- Closes the fan chamber of a desk vacuum from below, carries the crumb cup and lets 2 l/s out in the back half only (centred on bearing 90°).
- Datum: centre of the cup's rim plane.
- Cup: bore radius 36.59 at the rim, narrowing 5° downward. Four lugs centred at 48° and every 90°, 24° long, crest radius 35.6 at −2.8 to −2.0, flanks 45°. They free after a 20° turn. Vee notches 0.55 deep at −6.8° and every 90° must hold it shut at 0.3 N m.
- Filter: foam to be pressed to −5; wall radius 32.5 up to −2.5; knob 10.4 mm across.
- Fan: 45 mm, vanes from +2.5 up and radius 7.3 out. A 12 mm fingertip must not reach them.
- Body: edge at +5, inner radius 37.2; deck at +11.9 with 4.5 mm sockets at radius 30, bearings 30°, 150°, 270°, for 2 × 16 screws threading from +20.5.
- Loads: 100 N down, 3 N m twist.
- 100,000 a year.

Grooves, springs, guard and exhaust all meet in this ring. At this volume one ABS moulding with four slides can form them together.

The skirt reaches 5 mm down to the foam. Its L-shaped grooves have 27° entries and floors sloped at 45° to match the lugs. Between them, four fingers about 1.4 mm thick are cut free. Each tooth gives 0.45 mm at about 5 N/mm, which makes 0.3 N m in all. A wall behind each finger keeps the skirt airtight. The finger windows span 19.5°, less than a lug, so a cup set down wrongly can't catch a finger.

The 22 mm eye has a ring and four ribs. The openings beside the ring are 4.2 mm wide, too narrow for a fingertip, and the ring's 11.6 mm bore lets the knob through. Eight slots round the back half total about 310 mm². Three posts with spigots locate in the deck, and the screw heads sit deep inside them so that 16 mm screws reach their thread.

CAD program (FreeCAD, mm):

```python
"""Fan shroud. Origin: the middle of the floor's underside, level with the cup's rim."""

import math
import FreeCAD as App
import Part
from FreeCAD import Vector

RIM_D = 80
RIM_ROUND = 0.8
TAPER = 5  # degrees; cup and body lie on one cone
CUP_H, BAND_H, BODY_H = 16, 5, 16.5
BRISTLE_FREE = 3.5
BAND_R = 37.6
CUP_Z = BRISTLE_FREE
BAND_Z = CUP_Z + CUP_H
BODY_Z = BAND_Z + BAND_H
RIM_Z = BODY_Z + BODY_H
WALL = 1.6
RIB = 1.2
THIN_RIB = 1
ROOT = 0.5
BODY_EDGE = 1.4  # the body's wall at its lower edge
DRAFT, PIN_DRAFT, LEAD_IN, PLAY = 1, 0.6, 0.4, 0.15
RELIEF = 0.2  # between faces that must not take the screws' clamp from the bosses
LUGS, LUG_AT, LUG_ARC, LUG_R = 4, 48, 24, 35.6  # they narrow the bore by 1.9%, and are longer than a detent's window, so that they enter only their grooves
LUG_LOW = -2.8
LUG_FLANK = 45
LOCK_TURN = 20
ENTRY_ARC = LUG_ARC + 3
RAMP = (1.7, 3.2)
SKIRT_H, SKIRT_BORE_R = 5, 34
RIM_GAP, GROOVE_HIGH = 0.3, -0.7  # the gap under the band takes up the mouldings' scatter
FINGER_R, FINGER_ARC, FINGER_LOW, FINGER_HIGH = 34.8, 17, -3.6, -0.7  # the detents' springs, cut free in the skirt and clear of the seal
FINGER_GAP, FINGER_END, SHIELD_R, SHIELD_LAP = 0.9, 2.5, 32.8, 2  # room behind a finger and at its end (degrees), and the wall that keeps the skirt airtight there
DETENT_AT = -6.8
DETENT_H = 0.45
DETENT_FLANK = 45
DETENT_ROUND = 0.4
FLOOR_T, BAND_WALL, LIP_H = 1.5, 1.8, 1.2
EYE_D, GUARD_RIBS, GUARD_RING_D, GUARD_H, GUARD_R = 22, 4, 11.6, 2.5, 17
VENTS, VENT_ARC, VENT_PITCH = 8, 18, 22  # exhaust slots round the back
DECK_Z = 33  # its upper face
SCREWS, SCREW_R, SCREW_AT = 3, 30, 30
CLEAR_D = 2.3
HEAD_ROOM_D = 4.4
COLUMN_D = 7
SPIGOT_D = 4.2
SPIGOT_H = 1.2
SCREW_Z = DECK_Z - WALL - FLOOR_T
ORIGIN, UP = Vector(0, 0, 0), Vector(0, 0, 1)


def lean(height, angle=DRAFT):
    return height * math.tan(math.radians(angle))


def polar(radius, angle):
    return radius * math.cos(math.radians(angle)), radius * math.sin(math.radians(angle))


def flank(z):
    """Radius of the outer cone at a height above the desk."""
    return RIM_D / 2 - lean(RIM_Z - RIM_ROUND - z, TAPER)


def cup_bore(z):
    """Radius of the cup's inside at a height from its rim."""
    return flank(BAND_Z + z) - WALL


def skirt_face(z):
    return cup_bore(z) - PLAY


def rounded_face(points, rounds=()):
    """A flat face with straight sides; rounds: (point's index, radius)."""
    rounds = dict(rounds)
    corners = []
    for i, point in enumerate(points):
        if i not in rounds:
            corners.append((point, None, point))
            continue
        radius = rounds[i]
        back = (points[i - 1] - point).normalize()
        ahead = (points[(i + 1) % len(points)] - point).normalize()
        half = back.getAngle(ahead) / 2
        reach = radius / math.tan(half)
        middle = (back + ahead).normalize() * (radius / math.sin(half) - radius)
        corners.append((point + back * reach, point + middle, point + ahead * reach))
    edges = []
    for i, (first, middle, last) in enumerate(corners):
        edges.append(Part.LineSegment(corners[i - 1][2], first).toShape())
        if middle is not None:
            edges.append(Part.Arc(first, middle, last).toShape())
    return Part.Face(Part.Wire(edges))


def half_section(points, rounds=(), bearing=90):
    """An outline of (radius, height) points, upright at a bearing; rounds: (point's index, radius)."""
    return rounded_face([Vector(*polar(radius, bearing), z) for radius, z in points], rounds)


def sector(inner, outer, start, arc, level=0, grow=0):
    """Outline of part of a flat ring about the centre line, its sides moved outwards by grow."""
    rims = []
    for radius in (inner - grow, outer + grow):
        spread = math.degrees(math.asin(grow / radius))
        rims.append([Vector(*polar(radius, angle), level) for angle in (start - spread, start + arc / 2, start + arc + spread)])
    near, far = rims
    return Part.Wire([
        Part.Arc(near[0], near[1], near[2]).toShape(),
        Part.LineSegment(near[2], far[2]).toShape(),
        Part.Arc(far[2], far[1], far[0]).toShape(),
        Part.LineSegment(far[0], near[0]).toShape(),
    ])


def drafted_sector(inner, outer, start, arc, level, height, taper):
    """A sector raised (or sunk, if height is negative) from a level; it narrows with a positive taper."""
    end = sector(inner, outer, start, arc, level + height, -lean(abs(height), taper))
    return Part.makeLoft([sector(inner, outer, start, arc, level), end], True)


def lug_flank(radius):
    """Height from the cup's rim of a lug's lower flank, and of the groove's floor that bears on it."""
    return LUG_LOW - lean(radius - LUG_R, LUG_FLANK)


def detent_ridge(low, high):
    """A round-tipped V that stands out of the cup's bore and follows its taper; heights from the cup's rim."""
    tip = cup_bore(low) + DETENT_H
    apex = tip + DETENT_ROUND * (1 / math.cos(math.radians(DETENT_FLANK)) - 1)
    foot = skirt_face(low) - 0.1
    half = (apex - foot) / lean(1, DETENT_FLANK)
    section = rounded_face([Vector(foot, -half, low), Vector(apex, 0, low), Vector(foot, half, low)], [(1, DETENT_ROUND)])
    ridge = section.extrude(Vector(lean(high - low, TAPER), 0, high - low))
    return ridge.rotated(ORIGIN, UP, DETENT_AT)


def around(shape, count, start=0):
    """Copies of a shape, evenly spaced about the centre line."""
    return [shape.rotated(ORIGIN, UP, start + k * 360 / count) for k in range(count)]


lip, inside = flank(BODY_Z) - BODY_EDGE - PLAY, BAND_R - BAND_WALL
post = DECK_Z - WALL - BAND_Z
groove = LUG_R - PLAY
shroud = half_section([(EYE_D / 2 + 0.05, 0), (SKIRT_BORE_R, 0), (SKIRT_BORE_R + lean(SKIRT_H, 1.5), -SKIRT_H), (skirt_face(-SKIRT_H) - LEAD_IN, -SKIRT_H), (skirt_face(LEAD_IN - SKIRT_H), LEAD_IN - SKIRT_H), (skirt_face(RIM_GAP), RIM_GAP),
                       (BAND_R, RIM_GAP), (BAND_R - lean(BAND_H), BAND_H - RELIEF), (lip, BAND_H - RELIEF), (lip - 0.05, BAND_H + LIP_H - 0.3), (lip - 0.3, BAND_H + LIP_H), (inside + lean(BAND_H), BAND_H + LIP_H),
                       (inside, FLOOR_T), (EYE_D / 2, FLOOR_T)], rounds=[(0, 1), (1, ROOT), (12, ROOT)]).revolve(ORIGIN, UP, 360)

# Exhaust slots, open to the upper edge
vents = []
for k in range(VENTS):
    bearing = 90 + (k - (VENTS - 1) / 2) * VENT_PITCH
    vents.append(drafted_sector(SKIRT_BORE_R, RIM_D / 2, bearing - VENT_ARC / 2, VENT_ARC, FLOOR_T, BAND_H + LIP_H, -DRAFT))
shroud = shroud.cut(vents)

# Finger guard across the eye
guard_low = Vector(0, 0, FLOOR_T - GUARD_H)
rib = Part.makeBox(GUARD_R, RIB, GUARD_H, guard_low - Vector(0, RIB / 2, 0))
guard = Part.makeCylinder(GUARD_RING_D / 2 + THIN_RIB, GUARD_H, guard_low)
guard = guard.fuse(around(rib, GUARD_RIBS, 180 / GUARD_RIBS))
guard = guard.cut(Part.makeCylinder(GUARD_RING_D / 2, GUARD_H, guard_low))
guard = guard.cut(Part.makeCone(GUARD_RING_D / 2 + LEAD_IN, GUARD_RING_D / 2, LEAD_IN, guard_low))
shroud = shroud.fuse(guard).removeSplitter()

# Screw posts, with spigots that enter the deck
posts, bores = [], []
for k in range(SCREWS):
    x, y = polar(SCREW_R, SCREW_AT + k * 360 / SCREWS)
    posts.append(Part.makeCone(COLUMN_D / 2 + lean(post), COLUMN_D / 2, post - FLOOR_T, Vector(x, y, FLOOR_T)))
    posts.append(Part.makeCone(SPIGOT_D / 2, SPIGOT_D / 2 - 0.15, SPIGOT_H, Vector(x, y, post)))
    bores.append(Part.makeCone(HEAD_ROOM_D / 2 + lean(post), HEAD_ROOM_D / 2, SCREW_Z - BAND_Z, Vector(x, y, 0)))
    bores.append(Part.makeCylinder(CLEAR_D / 2, post + SPIGOT_H, Vector(x, y, 0)))
shroud = shroud.fuse(posts).removeSplitter().cut(bores)

# L-shaped grooves, each with a ramp at its corner and a floor that slopes as the lug's flank does
entry = -LOCK_TURN - LUG_ARC / 2 - 0.3
track = half_section([(groove - lean(SKIRT_H + GROOVE_HIGH), -SKIRT_H), (BAND_R, -SKIRT_H), (BAND_R, GROOVE_HIGH), (groove, GROOVE_HIGH)], bearing=entry).revolve(ORIGIN, UP, LUG_ARC / 2 - entry)
floor = half_section([(SKIRT_BORE_R, lug_flank(SKIRT_BORE_R)), (SKIRT_BORE_R, lug_flank(RIM_D / 2)), (RIM_D / 2, lug_flank(RIM_D / 2))], bearing=entry + ENTRY_ARC).revolve(ORIGIN, UP, LOCK_TURN)
ramp = rounded_face([Vector(0, y, lug_flank(groove) + z) for y, z in ((-RAMP[1], -2 * RAMP[0]), (2 * RAMP[1], RAMP[0]), (-RAMP[1], RAMP[0]))])
ramp = ramp.extrude(Vector(RIM_D / 2, 0, 0)).rotated(ORIGIN, UP, entry + ENTRY_ARC)
track = track.cut(floor.cut(ramp))
shroud = shroud.cut(around(track, LUGS, LUG_AT)).removeSplitter()

# Detents: a shield inside the skirt, a window that leaves the finger standing before it, and the finger's tooth
start, arc, behind = -FINGER_ARC / 2 - FINGER_END, FINGER_ARC + FINGER_END, FINGER_R - FINGER_GAP
shield = drafted_sector(SHIELD_R, FINGER_R, start - SHIELD_LAP, arc + 2 * SHIELD_LAP, 0, -SKIRT_H, PIN_DRAFT)
window = drafted_sector(behind, BAND_R, start, arc, RIM_GAP, -SKIRT_H - RIM_GAP, -PIN_DRAFT)
finger = drafted_sector(FINGER_R, RIM_D / 2, -FINGER_ARC / 2, arc, FINGER_HIGH, FINGER_LOW - FINGER_HIGH, PIN_DRAFT)
window = window.cut(finger)
shroud = shroud.fuse(around(shield, LUGS)).removeSplitter()
shroud = shroud.cut(around(window, LUGS)).removeSplitter()
shroud = shroud.fuse(around(detent_ridge(FINGER_LOW, FINGER_HIGH), LUGS)).removeSplitter()

result = shroud
Part.show(result)
```
